A rating label is needed for the front of a small air gripper, 1,500 a year. Dealers read type, pressure and date from it, so make it as large as the face allows.

Take the middle of the body's lower front edge as datum. The face is flat nickel-plated aluminium, 35 wide. Two M4 screw holes lie at x ±14, z 15, each with a countersink 5.1 across, and the label must not reach them. A rubber cover begins at z 25.5 and is rolled up for service, so leave a few millimetres below it. The lower edge of the body sits against a mounting plate.

Expect oil mist, wiping with a cloth and 65 °C. There is no load.

The two countersinks leave 28 - 5.1 = 22.9 mm between them. A label 22 mm wide would use nearly all of it, with 0.45 mm to spare on each side when centred. A 7 mm screw head would still cover its edge by 0.5 mm, and would pinch and tear the film as it is tightened. The heads leave only 28 - 7 = 21 mm, so the label is 20 mm wide, which clears each head by 0.5 mm when centred. At 18 mm high it can start just above the lower edge and still stay about 7 mm below the rubber cover.

Polyester film stands oil, wiping and 65 °C, where paper would soak and tear. It is 0.1 mm thick, so a cloth finds little edge to catch. The corners are rounded to 1.5 mm, because square ones lift first.

The outline is cut on a steel-rule die from self-adhesive sheet. The shape is the same both ways up, so only the print sets its direction.

CAD program (CadQuery, mm):

```python
"""Label, drawn flat: its back lies on z = 0 and its height along Y. The origin is its middle, 9.5 above the brief's datum."""

import cadquery as cq

LABEL_W = 20  # 0.5 clear of each M4 screw's 7 mm head
LABEL_H = 18
LABEL_R = 1.5
LABEL_T = 0.1

label = (
    cq.Workplane("XY")
    .rect(LABEL_W, LABEL_H)
    .extrude(LABEL_T)
    .edges("|Z")
    .fillet(LABEL_R)
)

result = label
```
